A soft rubber bearing seal, 1 mm thick, needs a stiffener that keeps it flat while it is pushed into a pulley and while it spins at up to 7,000 a minute. The stiffener passes a 49 mm opening and comes to rest on a shoulder that reaches inward to 46.8 mm; the seal's lip runs on a 39.2 mm ring, and the rubber needs at least 2 mm of free length beside it to bend. The rubber is moulded on with the stiffener held central in the mould, the bearing works at -40 to 120 °C, and two go into each of 300,000 tensioners a year.

A flat ring stamped from 0.3 mm DC01 steel is enough, and it leaves 0.7 mm of the seal's thickness for rubber.

The outside is 48.4 mm. It passes the 49 mm opening with 0.3 mm on each side and rests on 0.8 mm of shoulder all round, so steel, not rubber, sets the seal's depth.

The bore is 44 mm. From there to the 39.2 mm ring are 2.4 mm, which the rubber can use as its free neck. The bore also serves as the centring edge on a step of the mould, so it stays plain and round. With no bends, the ring is simply pierced and blanked.

CAD program (CadQuery, mm):

```python
"""Seal insert."""

import cadquery as cq

insert_t = 0.3
insert_d = (44, 48.4)


def ring(bore, outside, height):
    return cq.Workplane("XY").circle(outside / 2).circle(bore / 2).extrude(height)


result = ring(*insert_d, insert_t)
```
